In the roll drive of a small robot, a motor pinion with 20 teeth and side flanges drives an intermediate shaft 2.5 times slower, through an HTD 3M belt 9 mm wide. Design the large pulley on that shaft. The shaft is 8 mm f7, with a key 2 mm wide that stands 0.8 mm proud. The pulley rests on the inner ring of a 608 bearing, 12.5 mm across, whose fixed outer ring is flush with it. A pinion on the pulley's other face is pressed down by an end screw with 3 kN. The shaft carries up to 1.4 N m and reverses constantly, at up to 1,400 rpm, in a dry closed arm. Yearly need: 3,000.

A ratio of 2.5 from 20 teeth makes 50, and a pulley 47 mm across its tips. At 1.4 N m the belt pulls with 1.4 / 0.0239 = 59 N. The blank is bought as toothed 6061 bar, turned to length, broached for the key and hard anodised against belt wear.

The toothed face is 11 mm wide, 2 mm more than the belt. It has no flanges, because those of the motor's pinion guide the belt.

A boss 0.5 mm high, 10.6 mm across at its end, touches only the bearing's inner ring and keeps the disc off the fixed outer one. It carries the 3 kN on about 29 mm², or 104 MPa, which 6061-T6 bears. That clamping takes up the key's play when the drive reverses. The keyway is 1 mm deep and leaves 0.2 mm over the key.

The model, in FreeCAD:

```python
"""Idler pulley."""

import math

import FreeCAD as App
import Part
from FreeCAD import Vector

BELT_PITCH = 3
BELT_LAND = 0.38
GROOVE_R, GROOVE_DEPTH, TOOTH_R = 0.91, 1.28, 0.26  # ISO 13050, H3M
IDLER_TEETH = 50
FACE_W = 11
IDLER_SHAFT = 8
IDLER_KEY = (2, 20)


def pitch_radius(teeth):
    return teeth * BELT_PITCH / (2 * math.pi)


def section(*points):
    """Half section (radius, height) of a round piece."""
    corners = [Vector(r, 0, z) for r, z in points]
    return Part.Face(Part.makePolygon(corners + corners[:1]))


def tip_radius(teeth):
    return pitch_radius(teeth) - BELT_LAND


def polar(r, angle):
    return Vector(r * math.cos(angle), r * math.sin(angle), 0)


def mirrored(p):
    return Vector(p.x, -p.y, p.z)


def pulley_section(teeth):
    tip = tip_radius(teeth)
    groove = Vector(tip - GROOVE_DEPTH + GROOVE_R, 0, 0)

    # The tooth rounding touches the tip circle from inside and the groove from outside
    r = tip - TOOTH_R
    reach = GROOVE_R + TOOTH_R
    angle = math.acos((groove.x**2 + r**2 - reach**2) / (2 * groove.x * r))
    center = polar(r, angle)
    on_tip = polar(tip, angle)
    on_groove = groove + (center - groove) * (GROOVE_R / reach)
    middle = center + ((on_tip - center) + (on_groove - center)).normalize() * TOOTH_R

    tooth = [
        Part.Arc(mirrored(on_tip), mirrored(middle), mirrored(on_groove)).toShape(),
        Part.Arc(mirrored(on_groove), Vector(tip - GROOVE_DEPTH, 0, 0), on_groove).toShape(),
        Part.Arc(on_groove, middle, on_tip).toShape(),
        Part.Arc(on_tip, polar(tip, math.pi / teeth), polar(tip, 2 * math.pi / teeth - angle)).toShape(),
    ]
    edges = []
    for i in range(teeth):
        edges += [e.rotated(Vector(0, 0, 0), Vector(0, 0, 1), i * 360 / teeth) for e in tooth]
    return Part.Wire(edges)


def hub_keyway():
    """DIN 6885, for the intermediate shaft's key."""
    return Part.makeBox(IDLER_SHAFT / 2 + 1, IDLER_KEY[0], 20, Vector(0, -IDLER_KEY[0] / 2, 0))


def idler_pulley_profile(r):
    b, top = IDLER_SHAFT / 2, FACE_W + 0.5
    return [(5.3, 0), (5.8, 0.5), (r, 0.5), (r, top), (b + 0.3, top), (b, top - 0.3), (b, 0.3), (b + 0.3, 0)]


# The blank is oversize; the toothed section gives the outside
blank = section(*idler_pulley_profile(tip_radius(IDLER_TEETH) + 1)).revolve(Vector(0, 0, 0), Vector(0, 0, 1), 360)
toothed = Part.Face(pulley_section(IDLER_TEETH)).extrude(Vector(0, 0, 22))
toothed.translate(Vector(0, 0, -1))
pulley = blank.common(toothed).cut(hub_keyway())

result = pulley
Part.show(result)
```
